- The part of a cargo drone's landing leg that meets the ground: turf, gravel or tarmac.
- At rest it carries 412 N, and pressure on soft ground must stay under 80 kPa. A hard landing doubles the load.
- Datum: where the leg's axis meets the plate's level top.
- Above: a metal cup with a flat sole, about 39 x 36 mm, and an M6 thread straight up from the datum. The leg leans 23° from upright, in toward the aircraft as it rises.
- Below: a round rubber pad, 28 mm wide and 4 mm thick, centred under the datum. It must touch hard ground first and cover whatever holds the plate on.
- 600 a year.

Soft ground sets the size. A square of 80 mm with 9 mm corners has 6,330 mm² of sole, so 412 N gives 65 kPa; at 70 mm it would be 85 kPa and too much.

The plate is milled from 6061-T6 in two set-ups. From below, a 29 mm recess, 2.5 mm deep, takes the pad and leaves 1.5 mm of rubber standing proud for hard ground. In the recess's floor a countersink takes a flat-headed M6 screw, which the pad then hides.

Those two cuts decide the thickness. Recess and countersink together go about 6 mm deep, so 8 mm leaves 2 mm of straight hole under the cup.

The upper edges have a 3 mm bevel. The square is set 6.3 mm from the screw's axis, toward the aircraft, so that it lies further under the leaning leg. On soft ground this takes 412 N x 6.3 mm = 2.6 N m off the leg's bending. The leg is far stiffer than such ground and keeps the plate level, so the 65 kPa stays nearly even.

The part in build123d (millimetres):

```python
"""Foot plate. z = 0 is its underside, 8 mm below the datum; +X points away from the aircraft."""

from build123d import *

CLEAR = {3: 3.4, 4: 4.5, 5: 5.5, 6: 6.6}  # clearance holes
FOOT_SIDE, FOOT_CORNER, FOOT_OFFSET, FOOT_RECESS_D = 80, 9, 6.3, 29
FOOT_THICK = 8
FOOT_BEVEL = 3
FOOT_RECESS = 2.5
FOOT_SINK_D = 13.5
CUP_TAP = 6


def facing(origin, direction):
    return Plane(origin=origin, z_dir=direction)


def foot_sketch():
    with BuildSketch(mode=Mode.PRIVATE) as plan:
        with Locations((-FOOT_OFFSET, 0)):
            RectangleRounded(FOOT_SIDE, FOOT_SIDE, FOOT_CORNER)
    return plan.sketch


with BuildPart() as part:
    extrude(foot_sketch(), FOOT_THICK)
    chamfer(part.edges().group_by(Axis.Z)[-1], FOOT_BEVEL)
    Hole(FOOT_RECESS_D / 2, FOOT_RECESS)
    with Locations(facing((0, 0, FOOT_RECESS), (0, 0, -1))):
        CounterSinkHole(CLEAR[CUP_TAP] / 2, FOOT_SINK_D / 2, counter_sink_angle=90)

result = part.part
```
